The elbow servo of a fighting robot hangs by its tail from the upper arm. Two brackets are needed per robot, 400 a year, to make that joint.

Measured up from the elbow axis:

- The servo's tail ends at 38.5 mm. Its side faces are 30 mm apart, each with two M2 threads at 36 mm, 8 mm before and behind the middle.
- Between its corner lugs, over a width of 21 mm, the tail is hollowed back to 35 mm. The lugs' edges between tail and side faces are chamfered 0.8 mm.
- The upper arm's underside is at 40.5 mm. It has four M2 threads on a 12 mm square, centred over the servo, and can't be reached from above.
- The bracket is fitted to the upper arm before the servo goes in.
- A 17 N blow, fore or aft, may land 101.5 mm below the axis with the arm straight.

Only 2 mm separate the servo's tail from the upper arm. A web of 1.5 mm fits there with 0.5 mm to spare, so the bracket is a shallow channel of 5052-H32, laser cut and folded, 26 mm long. Its bends have an inside radius of 1.5 mm, which the lugs' chamfers clear by 0.1 mm.

The screws into the upper arm go in from below, before the servo. Their 2 mm heads hang down to 37 mm, in the hollow between the servo's lugs. The channel is 30.3 mm inside, so the servo slides in and its side screws draw the flanges home.

The blow makes 17 x 142 mm = 2.4 N m at the web. Each upper screw pulls 2410 / (2 x 12) = 100 N, or 49 MPa in M2. The side screws, 16 mm apart, carry about 73 N each.

The side holes lie 0.4 mm from the bend, so they are drilled after folding. The flanges run 4 mm past them. Each flange has only two holes, 8 mm before and behind the middle. The servo has no thread midway between them, so a third hole there would take no screw.

CAD program (build123d, mm):

```python
"""Elbow bracket."""

import math
from build123d import *

SHEET = 1.5
M2_CLEAR = 2.2
RAIL_Z = 15
TAIL_X = 36
TAIL_Y = 8
CHANNEL_PLAY = 0.3  # over the servo's side faces, whose chamfered lugs lead it in; the screws draw the flanges home
CHANNEL_IN = 2 * RAIL_Z + CHANNEL_PLAY
BOLT_SQUARE = 12  # the four screws into the upper arm
ELBOW_SEAT = 40.5


def outline(rounds):
    """A face inside tangents drawn anticlockwise from round to round: (x, y, radius), hollow if negative, a corner if 0."""
    lines, edges = [], []
    for (x0, y0, r0), (x1, y1, r1) in zip(rounds, rounds[1:] + rounds[:1]):
        a = math.atan2(y1 - y0, x1 - x0) - math.acos((r0 - r1) / math.hypot(x1 - x0, y1 - y0))
        out = Vector(math.cos(a), math.sin(a))
        lines.append((Vector(x0, y0) + out * r0, Vector(x1, y1) + out * r1))
    for (start, end), (onward, _) in zip(lines, lines[1:] + lines[:1]):
        edges.append(Edge.make_line(start, end))
        if (onward - end).length > 1e-6:
            edges.append(Edge.make_tangent_arc(end, end - start, onward))
    return Face(Wire(edges))


def tab(x0, x1, root, tip, radius):
    """A flange from its root to its tip, whose two free corners are round."""
    inward = math.copysign(radius, root - tip)
    rounds = [(x0, root, 0), (x1, root, 0), (x1 - radius, tip + inward, radius), (x0 + radius, tip + inward, radius)]
    return outline(rounds if tip > root else rounds[::-1])


def bend(start, end, inward, angle=90, t=SHEET):
    """The bend that begins at the edge start-end of a sheet's outer face; the sheet lies left of it, seen from inside."""
    start, end, inward = Vector(start), Vector(end), Vector(inward)
    section = Face(Wire.make_polygon([start, end, end + inward * t, start + inward * t]))
    return Solid.revolve(section, angle, Axis(start + inward * 2 * t, start - end))


def root(web_z):
    """Where a flange's flat begins, over a web whose outer face is at web_z."""
    return web_z - math.copysign(2 * SHEET, web_z)


def channel(ear, x0, x1, inside, web_z, rear_ear=None):
    """A U along x from x0 to x1: the web's outer face at web_z, and two ears, drawn in x and z, inside apart."""
    flat, up = inside / 2 - SHEET, -math.copysign(1, web_z)
    with BuildPart() as folded:
        with BuildSketch(Plane.XY.offset(web_z)):
            with Locations(((x0 + x1) / 2, 0)):
                Rectangle(x1 - x0, 2 * flat)
        extrude(amount=up * SHEET)
        add(bend((x0, -up * flat, web_z), (x1, -up * flat, web_z), (0, 0, up)))
        mirror(about=Plane.XZ)
        extrude(Plane.XZ.offset(inside / 2) * ear, SHEET, dir=(0, -1, 0))
        extrude(Plane.XZ.offset(-inside / 2) * (rear_ear or ear), SHEET, dir=(0, 1, 0))
    return folded.part


def holes(plane, points, d, deep=100):
    """Drills along the plane's normal, deep to either side of it."""
    with BuildSketch(plane) as drilled:
        with Locations(*points):
            Circle(d / 2)
    extrude(drilled.sketch, deep, both=True, mode=Mode.SUBTRACT)


def grid(x, y, wide, high):
    return [(x + i * wide / 2, y + j * high / 2) for i in (-1, 1) for j in (-1, 1)]


ELBOW_SCREWS = [(-TAIL_Y, TAIL_X), (TAIL_Y, TAIL_X)]
ELBOW_BOLTS = grid(0, 0, BOLT_SQUARE, BOLT_SQUARE)

x = 13
with BuildPart() as bracket:
    add(channel(tab(-x, x, root(ELBOW_SEAT), TAIL_X - 4, 3.5), -x, x, CHANNEL_IN, ELBOW_SEAT))
    holes(Plane.XZ, ELBOW_SCREWS, M2_CLEAR)
    holes(Plane.XY, ELBOW_BOLTS, M2_CLEAR)

result = bracket.part
```
